- Upright member inside the hinge side of an oven door. It joins two beams and takes the hinge screws; 450 are needed each year.
- Datum: half the door's height, and the front face of the door's rear sheet. Depth counts forward from there.
- Beams: 38.1 mm high, depth 0 to 25.4, centred at z ±135.
- Two hinge leaves, 90 mm high and centred at z ±165, lie outside on the door's 1.5 mm side skin. Their M6 screws are at depth 26.8, z ±135, ±165 and ±195, and reach 6.5 mm past the skin.
- The pins are 33 mm behind the screw rows; the leaves' front edges are 14 mm ahead of them.
- The side skin is flat up to depth 43.8, then turns into a round corner. Inside height is 542 mm.
- The rear sheet, 539 mm high, needs support along this edge.
- The door weighs an estimated 46 kg, centred 580 mm from the pins.

The hinge screws need a thick wall to hold in, and the skin has only 1.5 mm. A sawn flat bar of S235, drilled and tapped, provides it.

The door's weight pulls the upper hinge outward with 46 x 9.81 x 580 / 330 = 790 N. The leaf pries about its front edge, so its three screws share 790 x 47 / 14 = 2.7 kN, or 0.9 kN each. In 7.9 mm of steel an M6 screw finds 6.5 mm of thread, and its tip stays inside the bar, clear of the beam's end.

The bar is 41.3 mm deep. It so reaches just past the leaf's front edge, which needs steel behind the skin to pry on, and stops 2.5 mm before the round corner.

Its 505 mm length passes both hinges and supports the rear sheet to within 17 mm of its top and bottom edges.

The model, in build123d:

```python
"""Hinge stile."""

from build123d import *

LIGHT = 1.21
DOOR_BACK = -10
STILE_W = 41.275
STILE_T = 7.938
STILE_L = 505
CARRIER_BACK = DOOR_BACK - LIGHT
HINGE_Y = DOOR_BACK / 2
HINGE_Z = (-165, 165)
LEAF_SCREW_Y = 33
LEAF_SCREW_Z = (-30, 0, 30)
X, Y, Z = Vector(1, 0, 0), Vector(0, 1, 0), Vector(0, 0, 1)
CUT = Mode.SUBTRACT
ORIGIN = [(0, 0)]


def both(size):
    return (-size, size)


def rounded(w, h, r=0, places=ORIGIN):
    with BuildSketch() as shape:
        with Locations(*places):
            RectangleRounded(w, h, r) if r > 0 else Rectangle(w, h)
    return shape.sketch


def between(us, vs, r=0):
    return rounded(abs(us[1] - us[0]), abs(vs[1] - vs[0]), r, [(sum(us) / 2, sum(vs) / 2)])


def discs(d, places=ORIGIN):
    with BuildSketch() as shape:
        with Locations(*places):
            Circle(d / 2)
    return shape.sketch


def across(axis, level):
    """The sketch plane across an axis: (y, z) across x, (x, z) across y, (x, y) across z."""
    return {"x": Plane.YZ.offset(level), "y": Plane.XZ.offset(-level), "z": Plane.XY.offset(level)}[axis]


def prism(sketch, axis, span, mode=Mode.ADD):
    extrude(across(axis, min(span)) * sketch, max(span) - min(span), dir={"x": X, "y": Y, "z": Z}[axis], mode=mode)


def block(xs, ys, zs, mode=Mode.ADD):
    prism(between(xs, ys), "z", zs, mode)


def drill(d, axis, span, places=ORIGIN):
    prism(discs(d, places), axis, span, CUT)


def door_hinge_holes():
    return [(HINGE_Y - LEAF_SCREW_Y, h + s) for h in HINGE_Z for s in LEAF_SCREW_Z]


d = 6
places = door_hinge_holes()

with BuildPart() as part:
    block(both(STILE_T / 2), (-STILE_W, 0), both(STILE_L / 2))
    drill(d, "x", both(STILE_T / 2), [(y - CARRIER_BACK, z) for y, z in places])

result = part.part
```
